- Carries every supply connection of an industrial robot at the back of its base.
- Datum: middle of the base (y), underside of its feet (z). The seat is a flat upright face with an opening from y −152 to 152 and z 50 to 154. It has six M6 threads at y −166, 0 and 166, z 36 and 168.
- The seat lies in a recess that is 376 wide at its foot and 368 at its top, z 188.
- To be mounted from outside: two rectangular power sockets, each with a body of 104 × 34 behind a flange of 142 × 46 and four 4.5 holes on 130 × 35; three round connectors with M20 × 1.5 shanks, up to 30 across corners; one oil drain valve, M12 × 1.5, 22 across corners.
- Loads: plugging by hand, and the pull of cables.
- Wet floor, hosed down. Fitters change single sockets on site.
- 1,000 a year.

Six connectors have to go through one opening, and each should come off from outside without anyone holding a nut behind. So the plate itself carries the threads. At 6 mm it gives four turns of M20 × 1.5 and eight of M4.

Aluminium 6061 takes these threads and resists the wet. The plate is laser-cut with its two windows, then tapped in a jig, its edges broken by 0.5, and painted.

The power sockets bring in 400 V, so the plate needs a sure earth, and paint under the heads of the six M6 screws that join it to the base would leave that to chance. Paint is therefore kept out of its threads and off a ring 12 across round each 6.6 hole on the outer face. A ribbed stainless lock washer, 10 across like the head above it, bears there on bare metal even where it stands 0.5 off centre. The washers hold the screws, which are set dry, as thread locker could insulate them. The base's designer is asked to keep the base's six M6 threads free of paint too, as the bond runs through them. The bond from plate to base is measured on each robot, and the heads and rings are then painted over against the wet.

It measures 356 × 156, which leaves 6 mm or more at each side of the recess. The power sockets sit one above the other at y −50, z 130 and 74. Their 46 mm flanges then stand 10 apart. Windows of 112 × 36 clear the bodies by 4 and 1 mm a side. The round connectors go to the other half, at (70, 75), (70, 130) and (125, 102), with the drain valve at (125, 64), so every body stays inside the base's opening.

CAD program (CadQuery, mm):

```python
"""Connector panel, drawn lying flat: x and y are the base's y and z, and z runs inward from the outer face (0) to the seat (6)."""

import cadquery as cq

CLEAR = {3: 3.4, 4: 4.5, 5: 5.5, 6: 6.6, 8: 9, 10: 11, 12: 13.5, 16: 17.5, 20: 22, 24: 26}
EDGE_BREAK = 0.5  # on cut edges that a hand meets
PLUG = (20, 1.5)  # oil plugs and panel sockets: thread, pitch
SMALL_PLUG = (12, 1.5)


def square(x, y, about):
    """Four points at +-x, +-y."""
    return [(about[0] + i * x, about[1] + j * y) for i, j in ((1, 1), (-1, 1), (-1, -1), (1, -1))]


PANEL = (-178, 178, 24, 180, 6)  # connector panel: y, z, thickness
PANEL_SCREWS = [(y, z) for y in (-166, 0, 166) for z in (36, 168)]  # they earth the plate: no paint within 12 across round each, on the outer face
POWER_SOCKET, WRIST_SOCKET = (-50, 130), (-50, 74)  # motors 1 to 3 and earth; motors 4 to 6 and the brakes
POWER_SCREWS = [p for at in (POWER_SOCKET, WRIST_SOCKET) for p in square(65, 17.5, at)]  # Han 24 B
ROUND_SOCKETS = [(70, 75), (70, 130), (125, 102)]  # measurement bus, tool signals, air
DRAIN_OUTLET = (125, 64)


def panel_blank():
    y0, y1, z0, z1, thickness = PANEL
    openings = (
        cq.Workplane("XY")
        .pushPoints([POWER_SOCKET, WRIST_SOCKET])
        .box(112, 36, thickness, centered=(True, True, False))
        .edges("|Z")
        .fillet(4)
    )
    return (
        cq.Workplane("XY")
        .box(y1 - y0, z1 - z0, thickness, centered=False)
        .translate((y0, z0, 0))
        .edges("|Z")
        .fillet(6)
        .faces("<Z or >Z")
        .edges()
        .chamfer(EDGE_BREAK)
        .cut(openings)
        .faces(">Z")
        .workplane(origin=(0, 0, 0))
        .pushPoints(PANEL_SCREWS)
        .hole(CLEAR[6])
    )


# tapped holes, at their thread diameters
result = (
    panel_blank()
    .faces(">Z")
    .workplane(origin=(0, 0, 0))
    .pushPoints(POWER_SCREWS)
    .hole(4)
    .faces(">Z")
    .workplane(origin=(0, 0, 0))
    .pushPoints(ROUND_SOCKETS)
    .hole(PLUG[0])
    .faces(">Z")
    .workplane(origin=(0, 0, 0))
    .pushPoints([DRAIN_OUTLET])
    .hole(SMALL_PLUG[0])
)
```
